The post at the right of a lifting door's opening carries the door's guide gear. Datum: x = 0 on its face towards the opening, y = 0 at the front covers, z = 0 on the deck.

- On x = 0: a slide 45 wide, M4 screws at y = 43, z = 126, 382 and 638; a rope pulley on an M6 screw at y = 90, z = 655, loaded with up to 200 N at 14 mm from the face; a buffer on an M6 screw at y = 86, z = 615.5. Both M6 threads are 11 mm long.
- A safety sensor, M18x1 and 60 long, at y = 80, z = 26, stands 6 mm proud towards the door. It is fitted, and its cable leaves, from the far side.
- A sheet behind, at y = 104, takes M4 screws at x = 20, z = 100 and 600.
- The top meets a header, 40 square, at z = 687, y = 64 to 104.
- Panel folds in front reach y = 20.
- 40 a year.

Slide, pulley, buffer and sensor all want the same face, spread from y = 20 to beyond 90. A 40 x 80 tube with its broad side to the opening gives them a face from y = 24 to 104, flat from 30 to 98 between its rounded edges; only the slide's front edge and the pulley's rim overhang the flat. That clears the panel folds and meets the rear sheet and the header.

It is S235 with a 4 mm wall, sawn to 687 mm and drilled. M4 threads get one diameter in that wall. M6 would get only two thirds, and the pulley pulls on a lever, so its hole and the buffer's are opened to 14.25 mm for threaded inserts, welded in flush.

The sensor screws into a fine M18 thread in the near wall. Opposite it a 22 mm hole lets the 18 mm barrel in and the cable out. Steel welds to the header and takes the frame's powder coat.

The model, in OpenSCAD:

```openscad
// Right jamb, drawn where it stands in the machine: the origin is on the floor, under the front left corner.
// The brief's datum is at x = 1565, y = 0, z = 900 here.

$fn = 96;

BALL_BEARING_SLIDE_CX = [37, 293, 549]; // screw holes of the cabinet rail, back from the front end
H = 1630;
T = 1.5; // covers and doors, bent at an inside radius of one thickness
CORNER = 95;
Z_DECK = 900;
TUBE = 40;
BEAM = 80;
WALL = 4; // the wall holds 1 d of M4
HALF = TUBE / 2;
Z_ROOF = H - 2 * T;
Z_RAIL = Z_ROOF - TUBE;
OPENING = [CORNER, 1565];
X_POST = OPENING[1] + HALF;
Y_POST = 64;
Y_CONSOLE = Y_POST + BEAM / 2;
INSERT_HOLE = 14.25;
LIFT = 520;
BUMPER_T = 2;
Z_LIFT = Z_DECK + BUMPER_T + LIFT;
Y_SLIDE = 43;
Z_SLIDE = 1575;
STILE_END = 6;
HORN_H = 80;
Z_STILE = Z_LIFT + STILE_END;
SENSOR_D = 18;
SENSOR_PASS = 22;
Y_SENSOR = 80;
Z_TAG = Z_STILE + 18;
PITCH_R = 20;
Y_CABLE = 70;
Z_PULLEY = 1555;
SCREW_HOLE = 4;
DEEP = [TUBE, BEAM];
POST_H = Z_RAIL - Z_DECK;
eps = 0.1;

// rotations that turn the z axis to face one way
LEFT = [0, -90, 0];
RIGHT = [0, 90, 0];
BACK = [-90, 0, 0];

module rounded(size, r) {
    offset(r = r) square([size[0] - 2 * r, size[1] - 2 * r], center = true);
}

// A length of rectangular tube.
module member(length, size) {
    linear_extrude(length)
        difference() {
            rounded(size, 1.5 * WALL);
            rounded([size[0] - 2 * WALL, size[1] - 2 * WALL], WALL / 2);
        }
}

// A hole into the face that looks the given way.
module drill(place, way, d, depth = 18) {
    translate(place) rotate(way) translate([0, 0, -depth])
        cylinder(d = d, h = depth + eps);
}

difference() {
    translate([X_POST, Y_POST, Z_DECK]) member(POST_H, DEEP);

    // slide screws
    for (s = BALL_BEARING_SLIDE_CX)
        drill([OPENING[1], Y_SLIDE, Z_SLIDE - s], LEFT, SCREW_HOLE);

    // console screws
    for (z = [1000, 1500])
        drill([X_POST, Y_CONSOLE, z], BACK, SCREW_HOLE);

    // inserts of the pulley and the buffer
    drill([OPENING[1], Y_CABLE + PITCH_R, Z_PULLEY], LEFT, INSERT_HOLE);
    drill([OPENING[1], 86, Z_STILE + HORN_H + 7.5], LEFT, INSERT_HOLE);

    // sensor, and its pass through the far wall
    drill([OPENING[1], Y_SENSOR, Z_TAG - LIFT], LEFT, SENSOR_D);
    drill([OPENING[1] + TUBE, Y_SENSOR, Z_TAG - LIFT], RIGHT, SENSOR_PASS);
}
```
